A driverless reach truck carries ballast on both sides of its drive wheel. This part is the floor under one stack. Datum: ground under the steering axis; x toward the forks, y outward, z up, in mm.

- Carry about 300 kg of slabs, held down by two M16 rods at (-170, 370) and (130, 500).
- Join the bulkhead at x = 205 and the skirt; the side plate's inner face is at y = 585. The skirt's inner face crosses y = 290 at x = -234 and rounds the corner at radius 240 about (20, 349).
- Carry a wall at y = 290 to 315 and, beneath, a 100 square pad at (-50, 470).
- On the left side only, hold two cylinder lugs at x = -210 to -130, y = 213 to 277. Their pin is at z = 130 and takes 20 kN along x.
- Stay above z = 45 and outside the drive's turning radius of 190.
- Dry indoor use; 600 a year, left and right.

The ballast is a modest load. The cylinder's 20 kN, well above the plate, sets the thickness.

I use 25 mm S355 plate, laser-cut and welded in. An ear reaches 90 mm inward, under the lugs. The pin lies 72.5 mm above the plate's middle, so the moment is 1.45 kN m. If the ear took all of it alone, its 9,375 mm³ section would see about 155 MPa.

The same thickness gives the M16 rods 25 mm of thread, so no nuts hang below the truck. The rear edge follows the skirt's curve for welding.

The outline and its through threads work either way up. One part turned over therefore serves the right side, where the ear simply stays empty. That costs a little steel and saves a second part number.

The part in CadQuery (millimetres):

```python
"""Ballast floor. x and y are the truck's; z = 0 is the plate's underside, 45 above the ground."""

import math
import cadquery as cq

HALF_WIDTH, BACK_X = 600, -265
CROWN_R, CROWN_ANGLE, CROWN_FLAT, CORNER_R = 2000, 11, 15, 250
CROWN_LENGTH = CROWN_R * math.radians(CROWN_ANGLE)
SKIRT_T = 10
BULKHEAD_X = 205
SIDE_T = 15
INNER_HALF = HALF_WIDTH - SIDE_T
BAY_Y = 290
FLOOR_T = 25
BALLAST_RODS = [(-170, 370), (130, 500)]
REACH_RAM_Y = 245
REACH_PIN_XS = (-170, 550)


def span(u0, u1, v0, v1):
    return cq.Workplane("XY").moveTo(u0, v0).rect(u1 - u0, v1 - v0, centered=False).extrude(FLOOR_T)


def round_the_back(length, inset=0):
    """Place on the left half of the body plan, so far along it from the middle of the back."""
    x, y, heading = BACK_X, 0, 0
    for run, radius in ((CROWN_LENGTH, CROWN_R), (CROWN_FLAT, 0), (CORNER_R * math.radians(90 - CROWN_ANGLE), CORNER_R)):
        run = min(run, length)
        length -= run
        if radius:
            after = heading + run / radius
            x += radius * (math.cos(heading) - math.cos(after))
            y += radius * (math.sin(after) - math.sin(heading))
            heading = after
        else:
            x, y = x + run * math.sin(heading), y + run * math.cos(heading)
    return x + inset * math.cos(heading), y - inset * math.sin(heading)


def plan(inset, front):
    """The body seen from above, so far inside its skin, cut off square at x = front."""
    start, corner = CROWN_LENGTH + CROWN_FLAT, CORNER_R * math.radians(90 - CROWN_ANGLE)
    left = [round_the_back(s, inset) for s in (0, CROWN_LENGTH, start, start + corner / 2, start + corner)]
    left.append((front, left[-1][1]))
    right = [(x, -y) for x, y in left]
    return (
        cq.Workplane("XY")
        .moveTo(*right[4])
        .lineTo(*right[5])
        .lineTo(*left[5])
        .lineTo(*left[4])
        .threePointArc(left[3], left[2])
        .lineTo(*left[1])
        .threePointArc(left[0], right[1])
        .lineTo(*right[2])
        .threePointArc(right[3], right[4])
        .close()
    )


result = (
    span(BACK_X, BULKHEAD_X, BAY_Y, INNER_HALF)
    .union(span(BACK_X, REACH_PIN_XS[0] + 60, REACH_RAM_Y - 45, BAY_Y))  # ear under the reach cylinder's lugs
    .intersect(plan(SKIRT_T, BULKHEAD_X).extrude(FLOOR_T))
    .faces(">Z")
    .workplane(origin=(0, 0, 0))
    .pushPoints(BALLAST_RODS)
    .hole(16)
)
```
